The main housing of a vacuum table stand for training heads stands on a rubber pad and carries a ball joint; 50,000 are needed a year. From the rim plane upwards: the pad seals between radii 64.5 and 68.5 mm, and its centring ring, 129.4 mm across, stands 3 mm high inside. A 6 mm steel rod turns on a cross axis at 18 mm and pulls down with 360 N. Its 3 mm crank, with 18 degree ramps, must thread in through one side, and its handle, 64.7 mm from the middle, must stop 12 degrees below level both ways. A lug 56 × 22 mm rises inside to 30 mm. A 30 mm ball sits at 164 mm, clamped from above by a nut with a 42 × 4 mm right-hand thread, whose underside is at 138.5 mm. Combing tips the stand with 8 N m. Moulds cannot unscrew inside threads.

One injection moulding in ABS does all this: a bell, open below, with a nominal 3 mm wall. The column narrows from 64 to 48 mm, so the long core draws freely.

The rim is thinned to 2 mm and presses within the pad's sealing band. The lower step, 11.5 mm high, is where the handle lands. In the upper step, two bosses hang from the roof and lengthen the rod's 6.3 mm seats inwards; the shorter seat, about 6 mm, carries 180 N at a nominal 5 MPa, and more where its flare narrows it. On the handle side the hole flares outwards at 18 degrees to let the crank's ramps through.

The neck's thread is on the outside, so two jaws can form it, with shallow 1.2 mm turns. The seat touches the ball 20 degrees below its equator, for a strong wedge that still releases. The shoulder lies 9 mm under the nut, so the nut never bottoms on it.

The model, in CadQuery:

```python
"""Body."""

from math import ceil, cos, radians, sin, sqrt, tan
import cadquery as cq

DRAFT = 1
WALL, RIM_LAND = 3, 2  # the rim is narrowed, to press the seal and lead the pad's ring in
SKIRT_R, SKIRT_H = 68, 11.5
STEP_R, STEP_H, EDGE_R = 60.3, 24.5, 3.5
DOME_R, DOME_CROWN = 47, 28
COLUMN_R, COLUMN_FOOT = 32, 38
SHOULDER_R, SHOULDER_H, SHOULDER_EDGE_R = 24, 129.5, 2.5
NECK_R = 21
SHAFT_H, BALL_H = 18, 164
SEAT_TOP, SEAT_BOTTOM, CUP_R = -3, -9, 7  # from the ball's centre
WEDGE, SEAT_GAP = 20, 0.2  # the seat touches the ball this many degrees below its equator, and its lower edge lies this far outside the ball
BEARING_D, BOSS_X, BOSS_W = 6.3, 52, 13  # the lever turns in two bosses inside the wall
PASS_LIFT, BEND_ROOM = 0.5, 0.7  # the crank passes this far over the round seat, and the mouth clears the handle's bend
THREAD_H = 137
PITCH = 4
THREAD_DEPTH = 1.2
FLANK = 30
NECK_ROOT_W = 1.4
BALL_R = 15
BEND_R = 6.5
HANDLE_X = 64.7
RAMP = 18
SLOPE = tan(radians(DRAFT))
NECK_H, TOUCH_H = BALL_H + SEAT_TOP, BALL_R * sin(radians(WEDGE))


def on_ball(z, centre=0):
    """The point of the ball's outline that lies z over its centre."""
    return cq.Vector(sqrt(BALL_R**2 - z**2), centre + z)


def round_corners(sketch, radius, *points):
    """Fillet the sketch's corners nearest to the points."""
    for point in points:
        sketch.vertices(cq.selectors.NearestToPointSelector(point)).fillet(radius).reset()
    return sketch


def thread_groove(root_r, root_w, open_r, start, turns, root_fillet):
    """The turns of a thread's groove that passes the height start on the -x side and ends so many turns higher."""
    open_w = root_w + 2 * abs(open_r - root_r) * tan(radians(FLANK))
    path = cq.Wire.makeHelix(PITCH, PITCH, NECK_R)
    section = cq.Sketch().polygon([
        (root_r, -root_w / 2), (open_r, -open_w / 2), (open_r, open_w / 2), (root_r, root_w / 2), (root_r, -root_w / 2),
    ])
    round_corners(section, root_fillet, (root_r, -root_w / 2), (root_r, root_w / 2))
    turn = cq.Workplane("XZ").placeSketch(section).sweep(path, isFrenet=True).rotate((0, 0, 0), (0, 0, 1), 180)
    return [turn.translate((0, 0, start + k * PITCH)) for k in range(turns)]


def bearing(side):
    """The lever's round seat, through wall and boss on that side."""
    return (
        cq.Workplane("YZ", origin=(side * SKIRT_R, 0, SHAFT_H))
        .circle(BEARING_D / 2)
        .extrude(-side * (SKIRT_R - BOSS_X + 1))
    )


def handle_hole():
    """The seat on the handle's side; over it the hole flares outward, to pass the crank's ramps."""
    slots = []
    for x, room in ((BOSS_X - 1, 0), (BOSS_X, 0), (HANDLE_X - BEND_R, 0), (STEP_R, BEND_ROOM), (SKIRT_R, BEND_ROOM + 0.2)):
        flare = max(x - BOSS_X, 0) * tan(radians(RAMP))
        slot = cq.Workplane("YZ", origin=(x, 0, SHAFT_H + PASS_LIFT)).slot2D(
            BEARING_D / cos(radians(RAMP)) + 2 * flare + room, BEARING_D + 2 * room
        )
        slots.append(slot.val())
    return cq.Workplane(obj=cq.Solid.makeLoft(slots, True)).union(bearing(1))


def boss():
    """The bearing's boss on the +x side; it hangs from the step's roof."""
    foot, length = SHAFT_H - BOSS_W / 2, STEP_R - WALL + 0.7 - BOSS_X
    height = STEP_H - WALL + 1 - foot
    return (
        cq.Workplane("XY", origin=(BOSS_X + 0.2 + length / 2, 0, foot))
        .rect(length, BOSS_W)
        .workplane(offset=height)
        .rect(length + 2 * height * SLOPE, BOSS_W + 2 * height * SLOPE)
        .loft(ruled=True)
        .faces("<Z")
        .edges("|X")
        .fillet(BOSS_W / 2 - 1)
    )


rim = on_ball(SEAT_TOP, BALL_H) + cq.Vector(SEAT_GAP / 4, 0)
seat = on_ball(SEAT_BOTTOM, BALL_H) + cq.Vector(SEAT_GAP, 0)
floor = BALL_H - BALL_R - 0.5
skirt_top, step_top = SKIRT_R - SKIRT_H * SLOPE, STEP_R - (STEP_H - SKIRT_H) * SLOPE
dome_foot, bore = STEP_H + 1, NECK_R - THREAD_DEPTH - WALL

outline = (
    cq.Workplane("XY")
    .moveTo(0, 0)
    .lineTo(SKIRT_R, 0)
    .lineTo(skirt_top, SKIRT_H)
    .lineTo(STEP_R, SKIRT_H)
    .lineTo(step_top, STEP_H)
    .lineTo(DOME_R, dome_foot)
    .radiusArc((COLUMN_R, COLUMN_FOOT), -DOME_CROWN)
    .lineTo(SHOULDER_R, SHOULDER_H)
    .lineTo(NECK_R, SHOULDER_H)
    .lineTo(NECK_R, NECK_H)
    .lineTo(rim.x, rim.y)
    .threePointArc(on_ball(-TOUCH_H, BALL_H), seat)
    .lineTo(CUP_R, floor)
    .lineTo(0, floor)
    .close()
)
outside = cq.Sketch().face(outline.val())
round_corners(outside, EDGE_R, (skirt_top, SKIRT_H), (step_top, STEP_H))
round_corners(outside, SHOULDER_EDGE_R, (SHOULDER_R, SHOULDER_H))
round_corners(outside, 1.5, (DOME_R, dome_foot), (COLUMN_R, COLUMN_FOOT), (CUP_R, floor))
round_corners(outside, 0.6, (STEP_R, SKIRT_H), (NECK_R, SHOULDER_H))
round_corners(outside, 2 * THREAD_DEPTH, (NECK_R, NECK_H))
body = cq.Workplane("XZ").placeSketch(outside).revolve(360, (0, 0, 0), (0, 1, 0))

# hollow from below, with an even wall
outline = (
    cq.Workplane("XY")
    .moveTo(0, 0)
    .lineTo(SKIRT_R - RIM_LAND, 0)
    .lineTo(SKIRT_R - WALL, WALL - RIM_LAND)
    .lineTo(skirt_top - WALL, SKIRT_H - WALL)
    .lineTo(STEP_R - WALL, SKIRT_H - WALL)
    .lineTo(step_top - WALL, STEP_H - WALL)
    .lineTo(DOME_R - 1.5, dome_foot - WALL)
    .radiusArc((COLUMN_R - WALL, COLUMN_FOOT - 2), WALL - DOME_CROWN)
    .lineTo(SHOULDER_R - WALL, SHOULDER_H - WALL - 1)
    .lineTo(bore + 0.5, SHOULDER_H - 1)
    .lineTo(bore, seat.y + 1)
    .lineTo(bore - 1.2, seat.y + 0.5)
    .lineTo(CUP_R + 1.5, floor - WALL)
    .lineTo(0, floor - WALL)
    .close()
)
inside = cq.Sketch().face(outline.val())
round_corners(
    inside, 1,
    (SKIRT_R - WALL, WALL - RIM_LAND), (skirt_top - WALL, SKIRT_H - WALL), (STEP_R - WALL, SKIRT_H - WALL),
    (step_top - WALL, STEP_H - WALL), (DOME_R - 1.5, dome_foot - WALL), (COLUMN_R - WALL, COLUMN_FOOT - 2),
    (SHOULDER_R - WALL, SHOULDER_H - WALL - 1), (bore + 0.5, SHOULDER_H - 1),
)
round_corners(inside, 0.6, (bore, seat.y + 1))
body = body.cut(cq.Workplane("XZ").placeSketch(inside).revolve(360, (0, 0, 0), (0, 1, 0)))

for turn in thread_groove(NECK_R - THREAD_DEPTH, NECK_ROOT_W, NECK_R + 0.3, THREAD_H, ceil((NECK_H - THREAD_H) / PITCH + 0.5), root_fillet=0.6):
    body = body.cut(turn)
body = body.union(boss()).union(boss().rotate((0, 0, 0), (0, 0, 1), 180))
body = body.cut(handle_hole()).cut(bearing(-1))

result = body
```
